This side wall of a small rover's tray also holds one drive motor.

Datum: y 0 at the front wall's outer face, running back; z 0 at the tray's underside; x 0 at the wall's inner face, outward positive.
- It stands between the front and rear walls, y 9 to 257. Both are 51 high and end at x 9.
- The floor panel, 9 thick, butts against the inner face from z 0. Behind y 158 the battery's pocket leaves only 4 of its thickness. It has pilots for 2x20 countersunk screws at y 30, 90, 150, z 4.5.
- A 2x20 screw through the rear wall enters at x 4.5, z 26.
- Gearmotor: axis y 30, z 28. Its 36 mm face bears on the inner face, with a pilot 21.3 across and 2 high, and four M3 threads, 9 deep, at 45° on a 31 mm circle. The 8 mm shaft reaches x 22 and carries a 15 mm hub.
- The motor is lowered from above with its shaft in place.
- It reacts 0.9 N m and pushes up with 15 N.
- Dry rooms; one wall a year.

The neighbours fix a panel of 248 x 51 x 9 mm. I rout it from 9 mm plywood, which holds the edge screws and needs no tooling for a single piece.

The motor must come down with its shaft sticking out, so a round hole is impossible. An open notch 22 mm wide runs from the top edge down to a round end on the motor's axis. It clears the 21.3 mm pilot by 0.35 mm on each side, and the hub turns freely in it.

The notch takes away the wood at the upper two threads, so the lower two hold the motor. They stand 21.9 mm apart and take the torque as a couple, so 0.9 N m puts 0.9 / 0.0219 = 41 N on each screw, one up and one down. Half of the 15 N push brings one of them to 49 N. Over 3 x 9 mm of plywood that is 1.8 N/mm², which the wood bears easily. The same screws keep the motor from rising out of the notch. Their 3.8 mm holes leave 2.6 mm of wood beside the notch.

The floor's screws are countersunk in the outer face, and the rear edge has a pilot 11.5 mm deep.

The part in OpenSCAD (millimetres):

```openscad
// Left wall, drawn lying flat: x runs back, y up and z outward, which are the brief's y, z and x.

$fn = 96;
eps = 0.01;

PLY = 9;
LENGTH = 266;
WALL_H = 51;
WHEEL_D = 65;
SLEEVE_D = 38;
AXLE_Y = 30;
AXLE_Z = WHEEL_D / 2;
DECK = AXLE_Z - SLEEVE_D / 2;  // top of the floor: the motors lie on it
KEEL = DECK - PLY;  // underside of the tray
INNER_Y = LENGTH - PLY;
NOTCH_W = 22;  // room for the gearhead's pilot and screws, whatever the floor's thickness
MOTOR_HOLE = 3.8;
SIDE_SCREWS_Y = [30, 90, 150];  // none under the battery
CORNER_SCREW_H = 26;
WOOD_2 = [2.2, 4.2, 1.4];  // clearance, head and pilot diameters
WALL_SCREW_L = 20;
PILOT_SPARE = 0.5;
FACE_PCD = 31;
FACE_HOLE = FACE_PCD / 2 * sin(45);
MOTOR_SCREWS = [for (i = [-1, 1]) [AXLE_Y + i * FACE_HOLE, AXLE_Z - FACE_HOLE]];
WALL_PILOT_L = WALL_SCREW_L - PLY + PILOT_SPARE;

// Round-bottomed notch, open at the top of the wall
module notch() {
    hull()
        for (y = [AXLE_Z - KEEL, WALL_H + NOTCH_W])
            translate([AXLE_Y, y])
                circle(d = NOTCH_W);
}

// Through hole with a 90 degree countersink in the outer face
module countersunk_hole() {
    translate([0, 0, -eps])
        cylinder(d = WOOD_2[0], h = PLY + 2 * eps);
    translate([0, 0, PLY - WOOD_2[1] / 2])
        cylinder(r1 = 0, r2 = WOOD_2[1] / 2 + eps, h = WOOD_2[1] / 2 + eps);
}

module wall() {
    difference() {
        linear_extrude(PLY)
            difference() {
                translate([PLY, 0])
                    square([LENGTH - 2 * PLY, WALL_H]);
                notch();
                for (p = MOTOR_SCREWS)
                    translate([p[0], p[1] - KEEL])
                        circle(d = MOTOR_HOLE);
            }

        for (y = SIDE_SCREWS_Y)
            translate([y, PLY / 2, 0])
                countersunk_hole();

        // Corner screw's pilot, into the end of the wall
        translate([INNER_Y - WALL_PILOT_L, CORNER_SCREW_H, PLY / 2])
            rotate([0, 90, 0])
                cylinder(d = WOOD_2[2], h = WALL_PILOT_L + eps);
    }
}

wall();
```
